Dirty water and air shoot up a vertical pipe inside a scrubber's recovery tank. We want litter caught there, in something a cleaner lifts out by hand, empties and puts back every day.

Datum: centre of the pipe's top, x forward, z up. The pipe is 32 mm outside and 28 inside. The tank's ceiling is 51 mm above, and its rear wall at x −36. The only way in is an opening in the ceiling from x −4 to 126, at least 80 mm to either side of the pipe's axis. A float cage stands 100 mm to one side. The tank is under 12 kPa of suction, with detergent in the water, and the flow must not choke. We make 300 machines a year.

The catcher is a box beside the pipe with a socket that drops over the pipe's end. The socket is 32.4 mm in bore and 15 mm deep, so it sits by its own weight and lifts off by hand.

A 2 mm roof, 28 mm above the datum, turns the jet sideways into the box and covers its near half. The far half stays open, so a full box overflows and does not block the pipe. The box is 88 × 70 × 76 mm. With the socket the piece is 124 mm long and passes the 130 mm opening once it is lifted and moved forward.

Fifteen slots of 2 × 56 mm in the floor give 1,680 mm², 2.7 times the pipe's bore. Printing in nylon powder makes roof, socket and slots in one piece, and 300 a year do not pay for a mould with slides.

CAD program (build123d, mm):

```python
"""Basket. Sits on the suction pipe, whose top is z = 0. Its hood turns the jet into the box, and the slots keep the litter."""

from build123d import *

HANG = (Align.CENTER, Align.CENTER, Align.MAX)


def drill(places, d, depth, start=0.0):
    """Holes that run down the z axis of each place."""
    with Locations(*[place * Pos(0, 0, -start) for place in places]):
        Cylinder(d / 2, depth, align=HANG, mode=Mode.SUBTRACT)


PIPE = (28, 32)
BASKET, BASKET_WALL, BASKET_SLOT, BASKET_SEAT, BASKET_HOOD = (88, 70, 76), 2, (2, 56), 15, 28

(length, width, deep), wall, r = BASKET, BASKET_WALL, PIPE[1] / 2 + 0.2
near = r + wall
with BuildPart() as basket:
    for inset, mode in ((0, Mode.ADD), (wall, Mode.SUBTRACT)):
        with BuildSketch(Plane.XY.offset(BASKET_HOOD - deep + inset)):
            with Locations((near + length / 2, 0)):
                RectangleRounded(length - 2 * inset, width - 2 * inset, 8 - inset)
        extrude(amount=deep - inset, mode=mode)
    with BuildSketch(Plane.XY.offset(BASKET_HOOD)):  # the hood reaches over half of the box
        with Locations((near, 0)):
            Rectangle(length / 2, width - 2 * wall, align=(Align.MIN, Align.CENTER))
    extrude(amount=-wall)
    for radius, low, top, mode in ((near, -BASKET_SEAT, BASKET_HOOD, Mode.ADD), (PIPE[0] / 2, 0, BASKET_HOOD - wall, Mode.SUBTRACT)):
        with BuildSketch(Plane.XY.offset(low if mode == Mode.ADD else wall)):
            Circle(radius)
            Rectangle(near + wall, 2 * radius, align=(Align.MIN, Align.CENTER))
        extrude(amount=top - (low if mode == Mode.ADD else wall), mode=mode)
    drill([Pos()], 2 * r, BASKET_SEAT)
    drill([Pos(0, 0, wall)], PIPE[0], wall)
    with Locations(*[(near + 9 + 5 * k, 0, BASKET_HOOD - deep) for k in range(15)]):
        Box(*BASKET_SLOT, 2 * wall, mode=Mode.SUBTRACT)

result = basket.part
```
